Left wall of the chassis of a benchtop instrument, under a plastic cover. Datum: x outwards from the middle, y back from the front, z up from the bench.

- Cover: its skirts lie on the wall's outer face, a plane through x 202.2 at z 26 that leans in 1.1° as it rises. Four M4 screws come in at y/z 49/35, 125/116, 160/181 and 322/199.
- Inside the cover, its shelf is at z 41.6 back to y 109. A step then rises, leaning back 7°, to a roof that climbs from z 181 to 207 at the rear.
- Base plate: underside at z 27.9, M4 nuts at x 180, y 28, 235 and 318.
- Rubber feet: 23 mm across, held against the wall's underside at z 26 by the screws at y 28 and 318.
- Rear panel: front face at y 333, M4 screws at x 188, z 50 and 175.
- Load: half of a filled 13 kg instrument when lifted, 65 N.
- Laboratory air, wiped down.
- 100 a year.

The wall joins cover, base and rear panel, so it needs two flanges and threads for six screws. I cut it by laser from 1.9 mm steel, make two bends, fit the nuts and powder coat it with their threads masked. The laser leaves its cut edges square, and fingers meet the foot's edge when the instrument is lifted, so the foot's underside is chamfered 0.3 mm at 45° along its free edge and both ends before coating. The outline's other cut edges are met only in service, with the cover off; they get the same chamfer, and are drawn square. The holes are left square, since a pressed nut grips by the metal at its hole's rim.

The foot is bent 91.1°, so that it lies level under the base while the wall leans with the cover. Its 30 mm leg reaches well past the three screws at x 180. The rear flange has an 18 mm leg and starts 2 mm above the foot's fold, so the two bends do not meet.

The upper edge follows the cover's inside with about 3 mm of air. Under the shelf this leaves a strip only 9 mm high, and the screw hole at z 35 has little more than 1 mm to its edge. A pressed-in nut would burst that edge, so the four cover screws get welded nuts over 5 mm holes. The rear flange has room for pressed nuts in 5.4 mm holes.

CAD program (build123d, mm):

```python
"""Left panel. Here x runs to the right, so the panel lies at negative x."""

import math
from build123d import *

CUT, KEEP = Mode.SUBTRACT, Mode.INTERSECT
SIDES = (1, -1)


def sin(a):
    return math.sin(math.radians(a))


def cos(a):
    return math.cos(math.radians(a))


def tan(a):
    return math.tan(math.radians(a))


UNION_THREAD = (9.5, 1.058)  # 3/8-24
WELD_NUT_HOLE = 5
NUT_M4 = 5.4
CLEAR_M4 = 4.5
HALF = 205
WALL = 2.4
SIDE_DRAFT = 1.1
APRON_Z = 3
SHELF_Z = 44
BAY_Y, BAY_LEAN = 107, 7
DECK = [(90, 188), (240, 219), (360, 223)]  # the deck's arc in the middle plane
CROWN_R = 1400
EDGE_R = 5
BLEND_R = 7
REAR_SKIRT_Z = 193
COVER_SCREWS = [(49, 35), (125, 116), (160, 181), (322, 199)]  # y, z on each skirt
SHEET, BEND_R = 1.9, 2
BEND = SHEET + BEND_R
UNDER_Z = 26
PANEL_FRONT = 14
REAR_Y = 333
PANEL_FOOT, PANEL_RETURN = 30, 18  # the legs of a side panel's two flanges
EDGE_BREAK = 0.3  # chamfer at 45 degrees, before coating, under the foot, where fingers lift; the outline's other cut edges get it too, but are drawn square; holes get none
FEET = [(s * 180, y) for s in SIDES for y in (28, 318)]
PANEL_SCREWS = [(s * 180, 235) for s in SIDES]
SIDE_UNIONS = [(162, 156), (141, 132), (155, 107)]  # y, z: sample, buffer, waste
REAR_SCREWS = [(s * 188, z) for s in SIDES for z in (50, 175)]
VALVE_AT = (142, 74)
VALVE_OUT = 30
BRACKET_STUDS = [(s * 9, 16) for s in SIDES]


def bay_y(z):
    return BAY_Y + (z - SHELF_Z) * tan(BAY_LEAN)


def side_x(z, inset=0):
    return HALF - inset / cos(SIDE_DRAFT) - (z - APRON_Z) * tan(SIDE_DRAFT)


def facing(point, out, across=None):
    """A place whose z points out of a face."""
    return Plane(point, x_dir=across or ((0, 1, 0) if abs(out[0]) > 0.9 else (1, 0, 0)), z_dir=out).location


def on_side(side, y, z, inset=WALL):
    return facing((side * side_x(z, inset), y, z), (side * cos(SIDE_DRAFT), 0, sin(SIDE_DRAFT)))


def on_rear(x, z):
    return facing((x, REAR_Y + SHEET, z), (0, 1, 0))


HARVEST = Pos(side_x(VALVE_AT[1], WALL), *VALVE_AT) * Rot(0, -SIDE_DRAFT, 0) * Pos(VALVE_OUT, 0, 0) * Rot(-90, 0, 0)


def turned(profile):
    """A solid of revolution about z from (radius, z) corners."""
    with BuildPart() as solid:
        with BuildSketch(Plane.XZ):
            Polygon(*profile, align=None)
        revolve(axis=Axis.Z)
    return solid.part


def sink(places, profile):
    """Cuts a stepped hole below each place of the part being built; profile: (radius, depth) from its mouth down."""
    tool = turned([(0, 0.5), (profile[0][0], 0.5), *[(r, -depth) for r, depth in profile[1:]]])
    with Locations(*places):
        add(tool, mode=CUT)


def point(d):
    """The height of a 118 degree drill's point."""
    return d / 2 / tan(59)


def drill(places, d, depth, flat=False):
    sink(places, [(d / 2, 0), (d / 2, depth), (0, depth + (0 if flat else point(d)))])


def flange(root, toward, along, length, leg, angle=90, t=SHEET, r=BEND_R):
    """A bend and its leg. root: the middle of the flat's edge, on the face inside the bend; toward: that face's normal; along: the way off the flat."""
    with BuildPart() as lip:
        with BuildSketch(Plane(root, x_dir=along, z_dir=Vector(along).cross(Vector(toward)))):
            with BuildLine():
                inner, outer = (CenterArc((0, r), radius, -90, angle) for radius in (r, r + t))
                Line(inner @ 0, outer @ 0)
                Polyline(inner @ 1, inner @ 1 + (inner % 1) * leg, outer @ 1 + (outer % 1) * leg, outer @ 1)
            make_face()
        extrude(amount=length / 2, both=True)
    return lip.part


def side_profile(inset):
    """What lies under the shelf, the bay's wall and the deck as seen from the side, set in by inset."""
    fall = CROWN_R - math.sqrt(CROWN_R ** 2 - side_x(REAR_SKIRT_Z) ** 2)
    lean = inset / cos(BAY_LEAN)
    with BuildSketch(Plane.YZ) as side:
        with BuildLine():
            arc = ThreePointArc(*[(y, z - fall - inset) for y, z in DECK])
            Polyline(arc @ 1, (DECK[2][0], -10), (DECK[0][0], -10), arc @ 0)
        make_face()
        Polygon((bay_y(-10) + lean, -10), (400, -10), (400, 260), (bay_y(260) + lean, 260), align=None, mode=KEEP)
        Polygon((-10, -10), (200, -10), (200, SHELF_Z - inset), (-10, SHELF_Z - inset), align=None)
        fillet(side.vertices().filter_by(lambda v: 100 < v.X < 200 and v.Y > 0), BLEND_R)
    return side.sketch_local


def punch(places, d, t=SHEET):
    """Holes through a sheet, below each place."""
    drill(places, d, t + 0.5, flat=True)


def valve_nut_places():
    """On the inside of the right panel."""
    return [HARVEST * facing((-VALVE_OUT - SHEET, y, z), (-1, 0, 0)) for y, z in BRACKET_STUDS]


def side_panel(side):
    """The right panel, drilled for that side."""
    turn, inside = 90 + SIDE_DRAFT, WALL + SHEET
    low = UNDER_Z + BEND + BEND_R * sin(SIDE_DRAFT)
    rear, inward = REAR_Y - BEND, Vector(-cos(SIDE_DRAFT), 0, -sin(SIDE_DRAFT))
    face = Plane((side_x(low, inside), 0, low), x_dir=(0, 1, 0), z_dir=-inward)
    with BuildPart() as panel:
        with BuildSketch(face):
            with Locations((0, -low)):
                add(side_profile(EDGE_R + 0.3))
            Polygon((PANEL_FRONT, 0), (rear, 0), (rear, 200), (100, 200), (PANEL_FRONT + 7, 12), (PANEL_FRONT, 5), align=None, mode=KEEP)
        extrude(amount=SHEET)
        with BuildPart() as foot:
            add(flange(face.from_local_coords(((PANEL_FRONT + rear) / 2, 0)), inward, -face.y_dir, rear - PANEL_FRONT, PANEL_FOOT, turn))
            chamfer(foot.faces().sort_by(Axis.Z)[0].edges().sort_by(Axis.X)[:-1], EDGE_BREAK)  # the underside's free edge and ends, not its line with the bend
        add(flange(face.from_local_coords((rear, 82)), inward, (0, 1, 0), 160, PANEL_RETURN))
        punch([Pos(x, y, UNDER_Z + SHEET) for x, y in FEET + PANEL_SCREWS if x > 0], CLEAR_M4)
        punch([on_side(1, y, z) for y, z in COVER_SCREWS], WELD_NUT_HOLE)
        punch([on_rear(x, z) * Pos(0, 0, -SHEET) for x, z in REAR_SCREWS if x > 0], NUT_M4)
        if side > 0:
            punch([on_side(1, y, z) for y, z in SIDE_UNIONS], UNION_THREAD[0] + 0.2)
            punch(valve_nut_places(), CLEAR_M4)
    return panel.part


with BuildPart() as panel:
    add(mirror(side_panel(-1), Plane.YZ, mode=Mode.PRIVATE))

result = panel.part
```
